Needed: 600 axles a year for a 150 mm drive wheel carried from one side. Measure along the axle from the wheel's middle, outward positive.

- Two 32005 bearings (bore 25): inner rings from -33 to -18 and from -12 to 3.
- Shaft seal for a 32 mm track, from 4.5 to 11.5, in a fixed carrier that ends at 11.5.
- Wheel hub: seats at 20.5, with a 28 mm pilot bore out to 30.5, six M5 screws on Ø50, and one 6 mm dowel on the same circle, midway between two screws, standing 5 mm into the hub.
- Bevel gear: bore 24, from -59 to -34, 8 mm key, with a 1 mm shim between it and the inner bearing. An M20x1 locknut, 6 mm thick, holds it.
- A cover closes the housing at -67.7.

Loads: 4.9 kN of weight at 0, 1.5 kN sideways at the floor, 114 N m of torque. Grease inside, damp floors outside.

The worst section is the 25 mm seat beside the outer bearing's shoulder, at 3 mm. The side force bends it with 1,500 x 0.075 = 112 N m and the weight adds 4,905 x 0.003 = 15. That is 83 MPa in bending, with 37 MPa of shear from the torque. Quenched and tempered 42CrMo4 has ample margin, also for the keyseat, as long as the corner at 3 has a radius. Left sharp, it would invite a crack, since every turn of the wheel reverses the bending there. So that corner has a 0.4 mm radius, which the bearing's own 0.6 mm corner clears. The notch raises the 83 MPa to about 180, still under half of the 400 or so that the steel bears in reversed bending.

The diameters step down from the wheel inward: 32 for the seal, 25 for the bearings, 24 for the gear, then the M20 thread. Bearings and gear all go on from the same end.

At the wheel end a flange of 64 mm, 8 mm thick, takes the hub's screws in threads right through it and runs 1 mm clear of the seal carrier. The pilot is 27.94 mm, so a hub slides on by hand.

It is turned from bar. The seal track is then induction hardened to 55 HRC, since the tempered steel has only about 30 and dirt from the floor would help the lip to wear a groove in it. The seats and the seal track are ground, and masked when the rest is zinc plated against damp. The thread's end stays 1.2 mm from the cover.

The part in FreeCAD (millimetres):

```python
"""Axle."""

import math
import FreeCAD as App
import Part
from FreeCAD import Vector


def polar(radius, angle):
    return radius * math.cos(math.radians(angle)), radius * math.sin(math.radians(angle))


def circle_of(radius, count, first=0):
    return [polar(radius, first + 360 * k / count) for k in range(count)]


PILOT = 0.06
K5, SNUG, TIGHT = 0.01, 0.02, 0.03  # interference on the diameter: a bearing's turning ring, a pin or small hub, a large hub
LEAD = 0.5  # lead-in chamfer
KEY = {5: (5, 3, 2.3), 6: (6, 3.5, 2.8), 8: (7, 4, 3.3)}  # DIN 6885: height, depth in the shaft, depth in the hub
TAPER_BEARING = {"32005": (25, 47, 15, 11.5, 15), "30202": (15, 35, 11.75, 10, 11)}  # ISO 355: d, D, T, C, B
AXLE_SEAL = (32, 42, 7)
AXLE_D, _, AXLE_T, _, _ = TAPER_BEARING["32005"]
AXLE_CUPS = (-18, -12)
AXLE_COLLAR = AXLE_CUPS[1] + AXLE_T
COLLAR_R = 0.4  # eases the notch at the worst section, and clears the bearing's own 0.6 corner
SHIM_Z = AXLE_CUPS[0] - AXLE_T - 1
AXLE_FLANGE_D = 64
AXLE_FLANGE_Z = (12.5, 20.5)
BEVEL_BORE = 24
BEVEL_SEAT = -59
AXLE_THREAD = 20
AXLE_END = -66.5
AXLE_KEY = (8, 22, -45.5)
AXLE_JOURNAL, BEVEL_JOURNAL = AXLE_D + K5, BEVEL_BORE + TIGHT  # the pressed hub holds 190 N m without its key; the peak is 114
HUB_FACE = 30.5
HUB_PILOT = 28
WHEEL_SCREWS = circle_of(25, 6, -7)
WHEEL_DOWEL_HOLES, WHEEL_DOWEL, WHEEL_DOWEL_IN_HUB = circle_of(25, 6, 23), (6, 10), 5  # the hub goes on in any of its six positions
WHEEL_DOWEL_AT, WHEEL_DOWEL_DEPTH = WHEEL_DOWEL_HOLES[0], WHEEL_DOWEL[1] - WHEEL_DOWEL_IN_HUB + 0.3
AXLE = [(0, AXLE_END), (AXLE_THREAD / 2, AXLE_END, 0.7), (AXLE_THREAD / 2, BEVEL_SEAT + 2), (BEVEL_JOURNAL / 2, BEVEL_SEAT + 2, LEAD), (BEVEL_JOURNAL / 2, SHIM_Z + 0.2),
        (AXLE_JOURNAL / 2, SHIM_Z + 0.2, 0.3), (AXLE_JOURNAL / 2, AXLE_COLLAR, -COLLAR_R), (AXLE_SEAL[0] / 2, AXLE_COLLAR, LEAD), (AXLE_SEAL[0] / 2, AXLE_FLANGE_Z[0], -0.8), (AXLE_FLANGE_D / 2, AXLE_FLANGE_Z[0], LEAD),
        (AXLE_FLANGE_D / 2, AXLE_FLANGE_Z[1], LEAD), ((HUB_PILOT - PILOT) / 2, AXLE_FLANGE_Z[1]), ((HUB_PILOT - PILOT) / 2, HUB_FACE, LEAD), (0, HUB_FACE)]


def corners(points):
    """An outline with its chamfers and radii worked out: each point with the middle of the arc that leads to it, or None."""
    out = []
    for before, point, after in zip(points[-1:] + points, points, points[1:] + points[:1]):
        here = Vector(point[0], 0, point[1])
        if len(point) != 3:
            out.append((here, None))
            continue
        a, b = ((Vector(p[0], 0, p[1]) - here).normalize() for p in (before, after))
        size = abs(point[2])
        if point[2] > 0:
            out += [(here + a * size, None), (here + b * size, None)]
        else:
            half = a.getAngle(b) / 2
            back = size / math.tan(half)
            middle = here + (a + b).normalize() * (size * (1 / math.sin(half) - 1))
            out += [(here + a * back, None), (here + b * back, middle)]
    return out


def outline(points):
    path = corners(points)
    edges = []
    for (start, _), (end, middle) in zip(path[-1:] + path, path):
        if middle is not None:
            edges.append(Part.Arc(start, middle, end).toShape())
        else:
            edges.append(Part.LineSegment(start, end).toShape())
    return Part.Face(Part.Wire(edges))


def turn(profile):
    return outline(profile).revolve(Vector(0, 0, 0), Vector(0, 0, 1), 360)


def holes(z, points, d, depth):
    """Round holes down from a height."""
    return [Part.makeCylinder(d / 2, depth, Vector(x, y, z - depth)) for x, y in points]


def keyseat(d, key):
    width, length, middle = key
    x = d / 2 - KEY[width][1]
    r = width / 2
    low, high = middle - length / 2, middle + length / 2
    seat = Part.Wire([
        Part.LineSegment(Vector(x, r, low + r), Vector(x, r, high - r)).toShape(),
        Part.Arc(Vector(x, r, high - r), Vector(x, 0, high), Vector(x, -r, high - r)).toShape(),
        Part.LineSegment(Vector(x, -r, high - r), Vector(x, -r, low + r)).toShape(),
        Part.Arc(Vector(x, -r, low + r), Vector(x, 0, low), Vector(x, r, low + r)).toShape(),
    ])
    return Part.Face(seat).extrude(Vector(d, 0, 0))


piece = turn(AXLE)
for hole in holes(AXLE_FLANGE_Z[1], WHEEL_SCREWS, 5, AXLE_FLANGE_Z[1] - AXLE_FLANGE_Z[0]):
    piece = piece.cut(hole)
for hole in holes(AXLE_FLANGE_Z[1], [WHEEL_DOWEL_AT], WHEEL_DOWEL[0] - SNUG, WHEEL_DOWEL_DEPTH):
    piece = piece.cut(hole)
piece = piece.cut(keyseat(BEVEL_BORE, AXLE_KEY))

result = piece.removeSplitter()
Part.show(result)
```
